Recessed folding handles are screwed through the 1.5 mm side of a 135 kg battery cabinet, and this part lies inside along one vertical line of their screws, holds the threads and spreads the lifting moment along the thin side. Two handles share the line, centred 200 mm above and below its middle, each with two M6 screws 80 mm apart. The opening for the handles' dishes begins 10.5 mm to one side of the line, another bracket 17.5 mm to the other, and the cells' bay 33 mm inward. One handle may be lifted with 650 N at a grip 55.5 mm out from the side's inner face, and a second such line beyond the dish takes half; with four lines in a cabinet, 8,000 parts are needed a year.

Half of the lifting moment comes to each line: 650 × 55.5 / 2 = 18 N·m. A flat strip 22 mm wide and 1.5 mm thick has a section modulus of only 8 mm³ and would fold. With a 20 mm leg turned inward it has about 146 mm³ through a nut's hole, and sees about 124 MPa. DC01 yields at 140 MPa or more.

The foot reaches 10 mm toward the dish, just short of its opening, and 12 mm the other way. There the leg stands clear of the clinch nuts, which are 11 mm across.

One rib 510 mm long serves both handles, so its four 8.7 mm holes set all the nuts of the line in one piece. Clinch nuts spare anyone from holding a loose nut in the 33 mm gap beside the bay. The rib is laser cut, folded once, spot welded to the side and powder coated with it.

CAD program (OpenSCAD, mm):

```openscad
// Side rib. It carries the handles' nuts, and takes the raised bails' moment off the thin side.

$fn = 96;
eps = 0.01;

SHEET = 1.5;
CLINCH_HOLE = 8.7;  // clinch nut M6: hole
HANDLE_HOLES = [152, 80];
HANDLE_MID = 430;
HANDLE_PITCH = 400;
HANDLE_Z = [HANDLE_MID - HANDLE_PITCH / 2, HANDLE_MID + HANDLE_PITCH / 2];
SIDE_RIB_L = 510;
SIDE_RIB = [[-10, 0], [12, 0], [12, 20]];  // an angle about the line of the handles' screws
SIDE_RIB_NUTS = [for (z = HANDLE_Z, k = [-1, 1]) z - HANDLE_MID + k * HANDLE_HOLES[1] / 2];

function arc(c, r, from, to, n = $fn / 4) =
    [for (i = [0:n]) let (a = from + (to - from) * i / n) c + r * [cos(a), sin(a)]];

// Section of a sheet folded up square from +x to +y: the metal lies left of the line
// through the three points; r is the inside radius.
module folded(points, t, r) {
    c = points[1] + (r + t) * [-1, 1];  // centre of the bend
    polygon(concat(
        [points[0]],
        arc(c, r + t, -90, 0),
        [points[2], points[2] - [t, 0]],
        arc(c, r, 0, -90),
        [points[0] + [0, t]]
    ));
}

module rear(x, y, z) {
    translate([x, y, z]) rotate([-90, 0, 0]) children();
}

difference() {
    linear_extrude(SIDE_RIB_L, center = true)
        folded(SIDE_RIB, SHEET, SHEET);
    for (z = SIDE_RIB_NUTS)
        rear(0, -eps, z) cylinder(h = SHEET + 2 * eps, d = CLINCH_HOLE);
}
```
